The rotor of a step motor is built from six packs of sheets, each 13 mm long, in three pairs with a ring magnet inside each pair.
- Shaft: 15.98 mm across, with one keyway 4 mm wide whose floor is 6.5 mm from the axis.
- Stator: bore 42.2 mm, with teeth at 7.2 degrees; the air gap is 0.1 mm.
- Once the packs are bonded to the shaft, the rotor is ground on its centres, to 42 mm.
- Each pack is 25 of these sheets and one end sheet, which lies against the magnet and has 2 mm holes in place of pegs.
- The motor makes 200 steps a turn.
- In each pair, the second pack's teeth must stand half a pitch, 3.6 degrees, from the first's. One sheet has to serve both.
- Sheets must hold together as a pack before they reach the shaft, and an assembler must see which way a pack faces.
- The field alternates at up to 2,333 Hz, but only in short runs; price counts for more than loss.
- 750,000 a year.

At 750,000 a year the sheet comes from a progressive die. It is 0.5 mm M400-50A; thinner steel would lose less at speed but needs more strokes for each pack.

The sheet is 42.1 mm across with 50 teeth, parted by round-bottomed gaps 1.5 mm wide and 1.15 mm deep. Grinding to 42 mm leaves the gaps 1.1 mm deep and the teeth 1.14 mm wide, 0.43 of their pitch.

The sheet carries 0.05 mm a side to grind off. Its bore has 0.02 mm of play on the shaft, so a pack can sit 0.01 mm off the axis. With sheets cut at 42 mm, grinding the rotor round would open the air gap to 0.11 mm or more. The end sheet is ground along with these, so its designer is asked for the same 42.1 mm outside.

The tab in the bore does the indexing. It stands a quarter pitch off the nearest gap, so a pack that is turned over has its teeth half a pitch on. The tab is 3.99 mm wide and ends 0.2 mm above the keyway's floor.

Four half-sheared pegs of 2 mm, on a 28 mm circle, lock each sheet to the next in the die. The last pegs, 0.25 mm high, end inside the holes of the 0.5 mm end sheet, so they stay clear of the magnet and the pack parts from the next one. A 2.5 mm hole to one side of the tab shows which way a pack faces.

The part in FreeCAD (millimetres):

```python
"""Rotor lamination."""

import math
import FreeCAD as App
import Part
from FreeCAD import Vector

DIAGONALS = (45, 135, 225, 315)
SHEET_T = 0.5  # laminations
LOCK_D, LOCK_H = 2, 0.25  # half-sheared pegs by which the die locks each sheet to the next
ROTOR_LOCK_CIRCLE = 28
MARK_D, MARK_ANGLE = 2.5, 20  # a hole on one side of the tab tells which way a pack faces
TEETH = 50
ROTOR_D = 42  # as ground
GRIND_STOCK = 0.05  # a side, ground off once the packs are bonded to the shaft
TOOTH_PITCH = 360 / TEETH
GAP_W, GAP_DEPTH = 1.5, 1.1  # between two teeth, as ground
ROTOR_BORE = 16
KEYWAY_W = 4
TAB_PLAY = 0.01
TAB_TIP = 6.7
TAB_R = 0.25


def polar(radius, degrees):
    return radius * math.cos(math.radians(degrees)), radius * math.sin(math.radians(degrees))


def ring_of(diameter, angles, z=0):
    return [Vector(*polar(diameter / 2, a), z) for a in angles]


ROTOR_GAP_ANGLES = [90 + (k + 0.25) * TOOTH_PITCH for k in range(TEETH)]
ROTOR_LOCKS = ring_of(ROTOR_LOCK_CIRCLE, DIAGONALS)
MARK_AT = Vector(*polar(ROTOR_LOCK_CIRCLE / 2, MARK_ANGLE), 0)


def rotor_bore():
    """The bore, with the tab left standing in it."""
    r = ROTOR_BORE / 2
    x = (KEYWAY_W - TAB_PLAY) / 2
    y = math.sqrt(r**2 - x**2)
    xc, yc = x - TAB_R, TAB_TIP + TAB_R
    d = TAB_R * math.sqrt(0.5)
    edges = [
        Part.LineSegment(Vector(x, y, 0), Vector(x, yc, 0)),
        Part.Arc(Vector(x, yc, 0), Vector(xc + d, yc - d, 0), Vector(xc, TAB_TIP, 0)),
        Part.LineSegment(Vector(xc, TAB_TIP, 0), Vector(-xc, TAB_TIP, 0)),
        Part.Arc(Vector(-xc, TAB_TIP, 0), Vector(-xc - d, yc - d, 0), Vector(-x, yc, 0)),
        Part.LineSegment(Vector(-x, yc, 0), Vector(-x, y, 0)),
        Part.Arc(Vector(-x, y, 0), Vector(0, -r, 0), Vector(x, y, 0)),
    ]
    wire = Part.Wire([e.toShape() for e in edges])
    return Part.Face(wire).extrude(Vector(0, 0, SHEET_T))


def rotor_gap():
    """One gap between two teeth, on +x, round at the bottom and open outwards."""
    h = GAP_W / 2
    bottom = ROTOR_D / 2 - GAP_DEPTH
    outside = ROTOR_D / 2 + GAP_DEPTH
    a, b = Vector(bottom + h, h, 0), Vector(bottom + h, -h, 0)
    c, d = Vector(outside, -h, 0), Vector(outside, h, 0)
    wire = Part.Wire([
        Part.Arc(a, Vector(bottom, 0, 0), b).toShape(),
        Part.LineSegment(b, c).toShape(),
        Part.LineSegment(c, d).toShape(),
        Part.LineSegment(d, a).toShape(),
    ])
    return Part.Face(wire).extrude(Vector(0, 0, SHEET_T))


locks = ROTOR_LOCKS

gap = rotor_gap()
cutters = [rotor_bore(), Part.makeCylinder(MARK_D / 2, SHEET_T, MARK_AT)]
cutters += [gap.rotated(Vector(0, 0, 0), Vector(0, 0, 1), a) for a in ROTOR_GAP_ANGLES]
cutters += [Part.makeCylinder(LOCK_D / 2, LOCK_H, p) for p in locks]
pegs = [Part.makeCylinder(LOCK_D / 2, LOCK_H, p + Vector(0, 0, SHEET_T)) for p in locks]

sheet = Part.makeCylinder(ROTOR_D / 2 + GRIND_STOCK, SHEET_T)
sheet = sheet.cut(cutters)
sheet = sheet.fuse(pegs).removeSplitter()

result = sheet
Part.show(result)
```
